Keeps hands and clothing out of a chain and sprocket that stand on a flat deck beside a gearmotor. The drive is boxed on three sides by a channel-shaped steel bracket, 130.8 mm wide and 99.5 mm high, whose web closes the motor's side and whose wings reach 70 mm from the gearhead's face. The far side and the top are open. The chain comes up through a deck opening that ends 50 mm from that face, and its top is 66 mm above the deck. The bracket's rear wing has two M4 threads, 45 mm from the face, 25 and 78 mm above the deck. Fitters must be able to lift the guard off upward to reach the chain. It may be leaned on; 400 are needed a year.

The bracket already closes the motor's side and the deck closes the bottom, so the guard needs a roof and three walls. I make it from one blank of 1.5 mm DC01, laser-cut and folded down on three sides, with no welding. The end wall stands between the side walls with a 0.5 mm gap at each corner, too narrow for a finger.

Outside it is 135 wide, 102 high and 105 deep. Inside it is 132 mm wide, which leaves 1.2 mm of play over the bracket, and its roof clears the bracket by 1 mm, so it drops on and lifts off freely. The depth leaves free space beyond the wings.

Two 5.5 mm holes in the rear wall take the M4 screws with room for folding errors. The screws draw that wall against the bracket's wing, which stiffens it. Powder coat covers it all over, since it has no threads to mask.

CAD program (CadQuery, mm):

```python
"""Chain guard. Its open end is at x = 0, its lower edge at z = 0."""

import cadquery as cq

CLEAR = {3: 3.4, 4: 4.5, 4.2: 4.6, 5: 5.5, 6: 6.6, 8: 9, 10: 11}
CORNER_GAP = 0.5
GUARD_L, GUARD_W, GUARD_H, GUARD_T = 105, 135, 102, 1.5
GUARD_SCREWS = [(-45, 25), (-45, 78)]

# The bends have an inside radius of GUARD_T and end at reach from the outer faces
half, reach = GUARD_W / 2, 2 * GUARD_T
inside = half - GUARD_T - CORNER_GAP

# Top and sides, folded along x
channel = (
    cq.Workplane("YZ")
    .moveTo(half, 0)
    .lineTo(half, GUARD_H - reach)
    .tangentArcPoint((half - reach, GUARD_H), relative=False)
    .lineTo(-half + reach, GUARD_H)
    .tangentArcPoint((-half, GUARD_H - reach), relative=False)
    .lineTo(-half, 0)
    .lineTo(-half + GUARD_T, 0)
    .lineTo(-half + GUARD_T, GUARD_H - reach)
    .tangentArcPoint((-half + reach, GUARD_H - GUARD_T), relative=False)
    .lineTo(half - reach, GUARD_H - GUARD_T)
    .tangentArcPoint((half - GUARD_T, GUARD_H - reach), relative=False)
    .lineTo(half - GUARD_T, 0)
    .close()
    .extrude(-(GUARD_L - reach))
)

# Top and end, folded along y
strip = (
    cq.Workplane("XZ")
    .moveTo(0, GUARD_H)
    .lineTo(-GUARD_L + reach, GUARD_H)
    .tangentArcPoint((-GUARD_L, GUARD_H - reach), relative=False)
    .lineTo(-GUARD_L, 0)
    .lineTo(-GUARD_L + GUARD_T, 0)
    .lineTo(-GUARD_L + GUARD_T, GUARD_H - reach)
    .tangentArcPoint((-GUARD_L + reach, GUARD_H - GUARD_T), relative=False)
    .lineTo(0, GUARD_H - GUARD_T)
    .close()
    .extrude(half - reach, both=True)
)

# Flat end and sides, with a gap at the upright corners
end = (
    cq.Workplane("XY")
    .box(GUARD_T, 2 * inside, GUARD_H - reach, centered=(False, True, False))
    .translate((-GUARD_L, 0, 0))
)
side = cq.Workplane("XY").box(GUARD_L, GUARD_T, GUARD_H - reach, centered=False)

screw_holes = (
    cq.Workplane("XZ", origin=(0, half, 0))
    .pushPoints(GUARD_SCREWS)
    .circle(CLEAR[5] / 2)
    .extrude(GUARD_T)
)

result = (
    channel
    .union(strip)
    .union(end)
    .union(side.translate((-GUARD_L, -half, 0)))
    .union(side.translate((-GUARD_L, half - GUARD_T, 0)))
    .cut(screw_holes)
)
```
